At the rear of a tracked pool robot, each end of the axle turns in an open fork of the chassis, in chlorinated salt water. The bearing between them carries up to 152 N of track pull, directed forward, at 55 rpm, and must also stop the track from creeping inward. From the fork's outer face, 36 mm across, the fork is bored 31 mm, narrowing inward by 0.6 degrees a side over about 12 mm, with a mouth 20 mm wide to the rear; its outer ribs end 2 mm below that face. The wheel's journal is 26 mm across and tapers slightly inward; its shoulder lies 1.8 mm outside the face with a 1 mm root radius, its rim 1 mm outside. The track's edge runs 2 mm outside, its band at 32.1 mm radius with cogs reaching in to 27.3 mm. We need 80,000 a year.

I combine bearing and track guide in one acetal moulding, which can run wet without grease. The track pulls the bush into the closed front of the fork, so the open mouth carries nothing.

The barrel is 31.04 mm across at the fork's face and tapers with the bore, for a light push fit. Three ribs stand in the mouth and keep it from turning. The journal has 0.15 mm of room all round; over 26 x 12.6 mm the pull makes 0.5 N/mm². A 0.9 mm chamfer at the outer end clears the journal's root radius.

The flange reaches out to 32.1 mm, level with the inside of the band, so it meets the cogs and not the band. It is 1.8 mm thick and lies 0.6 mm inside the wheel's rim. A raised ring round the bore takes the wheel's shoulder, so the rim cannot rub on the flange. The mould parts at the flange.

The model, in FreeCAD:

```python
"""Rear bush. z points away from the robot, and z = 0 lies 1 mm outside the fork's outer face; the fork's mouth is on +x."""

import math
import FreeCAD as App
import Part
from FreeCAD import Vector

DRAFT = 0.6
REAR_R = 37.5
LUG_H = 3.5
BAND = 3.5
TRACK_STRETCH = 1.6  # the wheels are this much larger in radius than the moulded loop: 10 mm of stretch, 30 N in each run
WHEEL_Y = 156
REAR_JOURNAL = 26
FORK_BORE = 31
REAR_BRUSH_Y = 139


def tan(degrees):
    return math.tan(math.radians(degrees))


def rect(x0, x1, y0, y1, z):
    return Part.makePolygon([Vector(x0, y0, z), Vector(x1, y0, z), Vector(x1, y1, z), Vector(x0, y1, z), Vector(x0, y0, z)])


def block(x0, x1, y0, y1, z0, z1, draft):
    """The outline at z0, drawn out to z1; it narrows on the way by the draft angle."""
    inset = abs(z1 - z0) * tan(draft)
    return Part.makeLoft([rect(x0, x1, y0, y1, z0), rect(x0 + inset, x1 - inset, y0 + inset, y1 - inset, z1)], True, True)


def turned(profile):
    """A profile of (radius, z) corners, revolved about z."""
    points = [Vector(x, 0, z) for x, z in profile]
    return Part.Face(Part.makePolygon(points + points[:1])).revolve(Vector(0, 0, 0), Vector(0, 0, 1), 360)


REAR_GUIDE = REAR_R - LUG_H - BAND + TRACK_STRETCH

r, bore, foot = FORK_BORE / 2 + 0.02, REAR_JOURNAL / 2 + 0.15, REAR_BRUSH_Y + 4 - WHEEL_Y
bush = turned([(bore - 0.15, foot), (r - 0.5, foot), (r - 0.12, foot + 0.6), (r, -1), (r + 3, -1), (r + 3.1, -2.4), (REAR_GUIDE, -2.4), (REAR_GUIDE, -0.6),
               (r + 5.5, -0.6), (r + 4.5, 0.5), (bore + 0.9, 0.5), (bore, -0.4)])  # its flange keeps the track from running inward
rib = block(r - 1, r + 2, -1, 1, -0.5, foot + 1, DRAFT)
bush = bush.multiFuse([rib.rotated(Vector(0, 0, 0), Vector(0, 0, 1), turn) for turn in (-30, 0, 30)])  # ribs in the fork's mouth

result = bush.removeSplitter()
Part.show(result)
```
